This cover closes the battery and fuse tray of a beach rover against sand and drips, and must come off without disturbing anything but the litter basket above it. The tray is 210 mm wide and 192 mm long, with a soft foam gasket round its rim. Measured from the centreline and the tray's front edge, its M3 threads are at 101.3 mm to each side, 20, 96 and 172 mm back, and at 42 mm to each side, 3.7 and 188.3 mm back. Side rails flank the tray, level with the closed cover's underside. Another deck ends 5 mm ahead of the tray. Two basket seats stand on the rails from 107 mm outward and reach 38 mm back. The basket's bottom is 7 mm above the rails. Sun and salt air; 20 a year.

The cover is flat, so I rout it from 2 mm ASA sheet, which stands the sun, and drill the holes. A laser would melt the edges and give off hydrogen cyanide. At 252 x 199 mm it overlaps the tray on all sides and rests on the rails. It stops 2 mm short of the deck in front.

Each front corner has a notch that starts 106.5 mm from the centreline and ends 39 mm behind the tray's edge. It clears the basket seats by 0.5 mm at the side and 1 mm behind, so the cover lifts straight out while they stay screwed down.

Ten 3.4 mm holes spread the pressure on the gasket. The sheet and a button head 1.7 mm high take 3.7 of the 7 mm under the basket.

CAD program (build123d, mm):

```python
"""Rear deck. Covers the under-tray; with the basket lifted off, it unscrews for the battery, the fuses and the drive board.

x = 0 is the centreline, y runs rearward from 210 mm ahead of the tray's front edge, and z = 0 is the cover's underside.
"""

from build123d import *

PROFILE = 30
FRAME_W = 270
FRAME_L = 510
SLOT_X = (FRAME_W - PROFILE) / 2
INNER_X = FRAME_W / 2 - PROFILE
REAR_SLOT_Y = FRAME_L - PROFILE / 2
M3 = 3.4
SCREW_IN = 3.7
DECK_T, DECK_L = 2, 205
COVER_HALF, COVER_Y = 126, (207, 406)
COVER_SCREW_X, COVER_SCREW_YS = 42, (230, 306, 382)
SEAT_SIZE = (18, 24)
FRONT_SEAT_Y = 236
SEAT_HEAD = (26, 7)
BELLY_Y = (210, 402)
CUT = Mode.SUBTRACT
SIDES = (1, -1)
FRONT_SEATS, REAR_SEATS = ([(s * SLOT_X, y) for s in SIDES] for y in (FRONT_SEAT_Y, REAR_SLOT_Y))
COVER_SCREWS = [*[(s * (INNER_X - SCREW_IN), y) for s in SIDES for y in COVER_SCREW_YS],
                *[(s * COVER_SCREW_X, y) for s in SIDES for y in (BELLY_Y[0] + SCREW_IN, BELLY_Y[1] - SCREW_IN)]]

with BuildPart() as deck:
    with BuildSketch():
        with Locations((0, sum(COVER_Y) / 2)):
            RectangleRounded(2 * COVER_HALF, COVER_Y[1] - COVER_Y[0], 1)
        with Locations(*[(x, y + SEAT_SIZE[1] / 2 + 1) for x, y in FRONT_SEATS]):
            RectangleRounded(SEAT_HEAD[0] + 1, DECK_L, 3, align=(Align.CENTER, Align.MAX), mode=CUT)  # round the front seats
        with Locations(*COVER_SCREWS):
            Circle(M3 / 2, mode=CUT)
    extrude(amount=DECK_T)

result = deck.part
```
